- Function: an air piston that pushes a blade onto a film channel and shuts it. A spring brings it back.
- Datum: the floor of its cylinder, where it rests at home. Distances run forward.
- Cylinder: reamed 8 mm bore, from 0 to 8, with an air port in the floor. 3.5 bar; the air may be damp.
- Seal: an O-ring of 1.5 mm cord and 5.3 inner diameter. It should float, free of the groove's floor, for low drag.
- Return spring: 6.4 mm outside, 5.3 inside, from 5 to 15 at home. It pushes back with 4.3 N, and 6.0 after 3 mm.
- Guide: reamed 4.5 mm bore, from 15 to 18.4.
- Blade: 15 x 4 x 3 mm nylon, bonded on after the piston is through its guide. Its back lies at 19 at home, with a 2 mm socket, 2 deep.
- Stroke: 3 mm at most; the channel is shut after 2.
- 6,000 a year.

Everything here is round and on one axis, so it is turned from bar in one chucking, which also keeps head and stem true to each other. Brass C360 cuts freely, doesn't rust in damp air and slides well in an aluminium bore.

The head is 7.9 mm in diameter and 5 long, which leaves the 3 mm stroke in the 8 mm cylinder. Its groove is 1.8 wide with a 4.7 mm floor, so the 5.3 mm ring floats and seals against the front wall. The head's front face carries the spring.

A 4.44 mm stem runs with 0.06 mm of play in the guide and ends at 19, where its shoulder backs the blade. A 1.9 mm pin, 1.8 long with a tapered tip, enters the socket and leaves room for adhesive. Air gives 17.6 N; less 6.0 for the spring at full stroke and about 2 for drag, at least 9.6 N reach the blade.

The part in build123d (millimetres):

```python
"""Inlet piston."""

import math
from build123d import *

DOWN = (0, 0, -1)
TIGHT = -0.02
FILM_Y = 141
CLAMP_STROKE = 4
PLATE_T = 2
MOVE_Y = FILM_Y - CLAMP_STROKE - 1 - PLATE_T  # the blade's side of the part that holds the guide
MOVE_T = 13
MOVE_BACK = MOVE_Y - MOVE_T
PINCH_STROKE = 3
PINCH_BORE = 8
PISTON_HEAD = 5
PINCH_STEM = 4.5
PINCH_REACH = 2  # the stroke that shuts the channel; the rest is in hand
GROOVE_W = 1.8
GLAND = 1.65
PINCH_Y = MOVE_BACK - PINCH_STROKE - PISTON_HEAD  # the pistons' backs
PINCH_L = FILM_Y - CLAMP_STROKE - PINCH_REACH - PINCH_Y
BLADE_T = 3
BLADE_PIN = 2
BLADE_SOCKET = 2
PUSH_D = 3


def rod(d, start, way, length, taper=0):
    """A cylinder, or with taper (degrees) a cone that narrows along its way."""
    plane = Plane(start, z_dir=way)
    if taper:
        return Solid.make_cone(d / 2, d / 2 - length * math.tan(math.radians(taper)), length, plane)
    return Solid.make_cylinder(d / 2, length, plane)


def turned(profile):
    """A solid about z from corners (diameter, z)."""
    return Solid.revolve(Face(Wire.make_polygon([(d / 2, 0, z) for d, z in profile])), 360, Axis.Z)


def piston_head(bore):
    """The head of an air piston from its back, with the groove for a floating O-ring."""
    d, groove, z = bore - 0.1, bore - 2 * GLAND, (PISTON_HEAD - GROOVE_W) / 2
    return [(d - 1.2, 0), (d, 0.6), (d, z), (groove, z), (groove, PISTON_HEAD - z), (d, PISTON_HEAD - z), (d, PISTON_HEAD)]


PINCH_PISTON = [*piston_head(PINCH_BORE), (PINCH_STEM - 0.06, PISTON_HEAD), (PINCH_STEM - 0.06, PINCH_L - 0.5), (PINCH_STEM - 1.06, PINCH_L)]
INLET_PISTON = [*PINCH_PISTON[:-2], (PINCH_STEM - 0.06, PINCH_L - BLADE_T), (BLADE_PIN - 0.1, PINCH_L - BLADE_T),
                (BLADE_PIN - 0.1, PINCH_L - BLADE_T + BLADE_SOCKET - 0.4), (BLADE_PIN - 0.5, PINCH_L - BLADE_T + BLADE_SOCKET - 0.2)]
profile = INLET_PISTON
seat = 0

with BuildPart() as part:
    add(turned([(0, 0), *profile, (0, profile[-1][1])]))
    if seat:
        add(rod(PUSH_D + TIGHT, (0, 0, profile[-1][1]), DOWN, seat), mode=Mode.SUBTRACT)

result = part.part
```
